The electrics of a motion platform travel in a cabinet on its base. This part is the cabinet's floor and two long walls. Datum: the middle of the floor's underside; x along the cabinet, z up.

- Room between the actuators: 600 x 500 mm, 300 mm high.
- Holds about 20 kg, fixed by four M6 screws at (±225, ±160). An M5 earth screw goes through at (-20, 188).
- Fan panels, 150 mm square, sit behind the -y wall at (x, z) = (-140, 100) and (45, 100). An outlet panel sits behind the +y wall at (-155, 140). Their openings are 147 mm square.
- Sockets in the -y wall: 30 mm at (235, 170), 16 mm at (150, 205) and (185, 150).
- Two end walls, 447 mm wide, close the ends.
- A flat lid is held by M4 screws at x = -220, 0 and 220, y = ±207.
- Dusty halls. 100 a year.

Folding floor and walls from one sheet leaves no seam along the two long bottom edges, where dust would get in. The tub is a U of 1.5 mm DC01, 540 mm long, 450 mm wide and 255 mm high. Inside, it takes the 447 mm end walls exactly.

The top edges turn inward by 30 mm. These rims stiffen the long walls, which the three windows weaken, and give the lid a flat seat. Six 5.4 mm holes in them take press-in M4 nuts, because 1.5 mm of sheet is too thin for a lasting thread.

The windows are 147 mm square, so a 150 mm panel laps the wall behind by its own edge and can be welded there. Socket holes are 0.3 mm over size.

All openings are laser cut in the flat, then four bends finish the part. After the end walls and panels are welded in, powder coating protects the whole, except where the earth screw's lug sits. There a 15 mm circle round the hole, on the floor's upper face, is masked and stays bare, because the coating would insulate the cabinet from earth.

The model, in build123d:

```python
"""Cabinet tub."""

from build123d import *

CLEAR = {3: 3.4, 4: 4.5, 5: 5.5, 6: 6.6, 8: 9, 10: 11, 16: 17.5}
CAB_L, CAB_W, CAB_H, CAB_T, CAB_BEND, RIM = 540, 450, 255, 1.5, 1.5, 30
LID_SCREWS, CLINCH_HOLE = [(x, y) for x in (-220, 0, 220) for y in (-207, 207)], 5.4
VENT_AT = (-155, 140)
VENT_W = 150
FANS_AT = [(-140, 100), (45, 100)]
INLET_AT, INLET_D, HOST_AT, HOST_D = (235, 170), 30, (150, 205), 16  # in the -y wall
GUARD_AT, GUARD_D = (185, 150), 16  # for the fence's switch and the stop and reset buttons outside it
CAB_BOLTS = [(x, y) for x in (-225, 225) for y in (-160, 160)]
FLOOR_EARTH_AT = (-20, 188)
WINDOWS = [(*VENT_AT, 1), *[(x, z, -1) for x, z in FANS_AT]]  # x, z and the side


def bent_section(points, thickness, radius):
    """A strip of sheet whose outer face follows the points; the metal lies to their left."""
    steps = [(Vector(b) - Vector(a)).normalized() for a, b in zip(points, points[1:])]
    lefts = [Vector(-s.Y, s.X) for s in steps]
    shifts = [lefts[0], *[a + b for a, b in zip(lefts, lefts[1:])], lefts[-1]]
    inner = [Vector(p) + s * thickness for p, s in zip(points, shifts)]
    with BuildSketch(mode=Mode.PRIVATE) as strip:
        Polygon(*points, *[(p.X, p.Y) for p in inner[::-1]], align=None)
        for k, (a, b) in enumerate(zip(steps, steps[1:]), 1):
            wide, tight = (points[k], inner[k])[::1 if a.cross(b).Z > 0 else -1]
            fillet(strip.vertices().sort_by_distance(tuple(Vector(wide)))[0], radius + thickness)
            fillet(strip.vertices().sort_by_distance(tuple(Vector(tight)))[0], radius)
    return strip.sketch


WINDOW = VENT_W - 2 * CAB_T

half = CAB_W / 2
with BuildPart() as tub:
    extrude(Plane.YZ * bent_section([(RIM - half, CAB_H), (-half, CAB_H), (-half, 0), (half, 0), (half, CAB_H), (half - RIM, CAB_H)], CAB_T, CAB_BEND), amount=CAB_L / 2, both=True)
    with Locations(*[(x, side * half, z) for x, z, side in WINDOWS]):
        Box(WINDOW, 4 * CAB_T, WINDOW, mode=Mode.SUBTRACT)
    for (x, z), d in ((INLET_AT, INLET_D), (HOST_AT, HOST_D), (GUARD_AT, GUARD_D)):
        with Locations(Pos(x, -half, z) * Rot(90, 0, 0)):
            Cylinder(d / 2 + 0.15, 4 * CAB_T, mode=Mode.SUBTRACT)
    with Locations(*CAB_BOLTS):
        Cylinder(CLEAR[6] / 2, 4 * CAB_T, mode=Mode.SUBTRACT)
    with Locations(FLOOR_EARTH_AT):
        Cylinder(CLEAR[5] / 2, 4 * CAB_T, mode=Mode.SUBTRACT)
    with Locations(*[(x, y, CAB_H) for x, y in LID_SCREWS]):
        Cylinder(CLINCH_HOLE / 2, 4 * CAB_T, mode=Mode.SUBTRACT)

result = tub.part
```
